- Job: the upright shaft from which one robot leg hangs and turns.
- Datum: top of the leg's hip housing, on the turning axis; heights go up.
- Hip housing: 8 mm thick aluminium top with a 20 mm bore and six M5 threads, evenly spaced 21 mm from the axis. A stop pin, 6 mm across, stands 43.5 mm from the axis.
- Pelvis plate: underside at 6 mm, with a 37 mm hole. Six screw heads, 9.5 mm across and 2.75 mm high, stand down from it 34 mm from the axis.
- Two angular-contact bearings, bore 25 mm, inner rings from 12.2 to 30.2 mm.
- Above them, from 30.2 to 61 mm, a clamped stack of wheel, spring and clutch pieces, bored 15 mm with 5 mm keyways. It must press on the inner rings.
- M12 × 1 nut, 5.4 mm high, seated at 61 mm; it needs 1.5 mm of further travel downward.
- Loads: 135 N hanging, 106 N m bending, 22 N m torque, 6.3 kN clamping.
- Two a year.

Bending governs this shaft, so it is 42CrMo4, turned from both ends with the bearing journal ground. A 14 mm bore from below saves weight and stops at 21 mm. The section at the foot of the 25 mm journal then sees 106,000 / 1,383 = 77 MPa, low for this steel.

The foot is a 56 mm flange, 5 mm thick, which leaves 1 mm under the pelvis plate. Six countersunk M5 screws keep their heads out of that gap, and a spigot centres the foot in the housing.

The journal stops at 29.4 mm, 0.8 mm below the top of the inner rings, so the stack always clamps the rings and never the shaft's own step. Above it the shaft is 15 mm with one 25 mm long keyseat. The M12 thread starts at 59.5 mm, which gives the nut its 1.5 mm of take-up.

CAD program (build123d, mm):

```python
"""Yaw shaft. Stands on the hip housing's top. Its journal ends 0.8 short of the inner rings, so the yaw wheel always clamps them.
Its thread runs on into the clutch hub, so the nut bears on the spring's stack alone"""

import math
from build123d import *

HIP_GAP = 6  # between pelvis plate and hip housing
PRESS, SLIP, LEAD_IN = 0.02, 0.04, 0.5  # on diameter, off the shaft; chamfer
CLEAR = {3: 3.4, 4: 4.5, 5: 5.5, 6: 6.6, 10: 11}
SUNK_HEAD_M5 = 11.2
BEARINGS = {"7905": (25, 42, 9, 31, 0, 0), "708": (8, 22, 7, 12.4, 0, 0), "6902": (15, 28, 7, 19.2, 0, 0),
            "F6902": (15, 28, 7, 19.2, 30.5, 1.5), "F6900": (10, 22, 6, 14.2, 25, 1.5)}
SHAFT_D = 15
KEY_W = 5
KEYSEAT_DEPTH = 3
PLATE_T = 6
YAW_FOOT_D, YAW_FOOT_T, YAW_FOOT_SCREW_R, YAW_PILOT_D = 56, 5, 21, 20
YAW_SHAFT_BORE, YAW_SHAFT_BORE_Z = 14, 21  # hollow from below, to save weight
YAW_SHIM_T = 0.2
YAW_KEY_Z, YAW_KEY_LENGTH = 43.5, 25  # over the hip housing's top
CLUTCH_Z = 46
CLUTCH_FLANGE_T = 3
CLUTCH_TAKE_UP = 1.5
CLUTCH_THREAD = 12
CLUTCH_NUT_Z = CLUTCH_Z + CLUTCH_FLANGE_T
YAW_SHAFT_TOP, YAW_THREAD_LENGTH, YAW_THREAD_RUNOUT = HIP_GAP + PLATE_T + CLUTCH_NUT_Z + 7, 7 + CLUTCH_TAKE_UP, 2
UP, DOWN = (Align.CENTER, Align.CENTER, Align.MIN), (Align.CENTER, Align.CENTER, Align.MAX)
CUT = Mode.SUBTRACT


def polar(radius, angle):
    return radius * math.cos(math.radians(angle)), radius * math.sin(math.radians(angle))


def circle_of(radius, count, start=0):
    return [polar(radius, start + 360 * k / count) for k in range(count)]


def rod(d, z0, z1, mode=Mode.ADD):
    with Locations((0, 0, z0)):
        Cylinder(d / 2, z1 - z0, align=UP, mode=mode)


def bore(d, depth):
    Cylinder(d / 2, depth, align=DOWN, mode=CUT)


def sunk(d, head):
    Cone(d / 2, head / 2, (head - d) / 2, align=DOWN, mode=CUT)


def outline(corners, plane=Plane.XY):
    """A sketch through corners (x, y) or (x, y, radius)."""
    with BuildSketch() as sketch:
        points = [c[:2] for c in corners]
        area = sum(a[0] * b[1] - a[1] * b[0] for a, b in zip(points, points[1:] + points[:1]))
        Polygon(*(points if area > 0 else points[::-1]), align=None)
        for x, y, *radius in corners:
            if radius and radius[0]:
                fillet(sketch.vertices().sort_by_distance((x, y, 0))[0], radius[0])
    return plane * sketch.sketch


def half_section(*corners):
    """The half section of a turned piece through (diameter, z) or (diameter, z, chamfer)."""
    points = []
    for before, (d, z, *size), after in zip(corners[-1:] + corners[:-1], corners, corners[1:] + corners[:1]):
        here = Vector(d / 2, z)
        points += [here + (Vector(c[0] / 2, c[1]) - here).normalized() * size[0] for c in (before, after)] if size else [here]
    return outline([(p.X, p.Y) for p in points], Plane.XZ)


def key_shape(length, width, x, z):
    """The round-ended outline of a key along Z, standing on the plane at x."""
    with BuildSketch(Plane.YZ.offset(x)) as sketch:
        with Locations((0, z)):
            SlotOverall(length, width, rotation=90)
    return sketch.sketch


journal, shoulder_z, neck_z = BEARINGS["7905"][0] + PRESS / 2, HIP_GAP + PLATE_T + YAW_SHIM_T, YAW_SHAFT_TOP - YAW_THREAD_LENGTH - YAW_THREAD_RUNOUT
journal_top, end = shoulder_z + 2 * BEARINGS["7905"][2] - 0.8, SHAFT_D - SLIP
with BuildPart() as shaft:
    revolve(half_section((0, -4), (YAW_PILOT_D - SLIP, -4, LEAD_IN), (YAW_PILOT_D - SLIP, 0), (YAW_FOOT_D, 0, LEAD_IN), (YAW_FOOT_D, YAW_FOOT_T, LEAD_IN),
                         (28, YAW_FOOT_T), (28, shoulder_z), (journal, shoulder_z), (journal, journal_top, LEAD_IN), (end, journal_top),
                         (end, neck_z, LEAD_IN), (CLUTCH_THREAD, neck_z), (CLUTCH_THREAD, YAW_SHAFT_TOP, 0.7), (0, YAW_SHAFT_TOP)))
    rod(YAW_SHAFT_BORE, -4, YAW_SHAFT_BORE_Z, CUT)
    with Locations(*[(x, y, YAW_FOOT_T) for x, y in circle_of(YAW_FOOT_SCREW_R, 6, 30)]):
        bore(CLEAR[5], YAW_FOOT_T)
        sunk(CLEAR[5], SUNK_HEAD_M5)
    extrude(key_shape(YAW_KEY_LENGTH + 0.1, KEY_W, SHAFT_D / 2 - KEYSEAT_DEPTH, YAW_KEY_Z), KEY_W, mode=CUT)

result = shaft.part
```
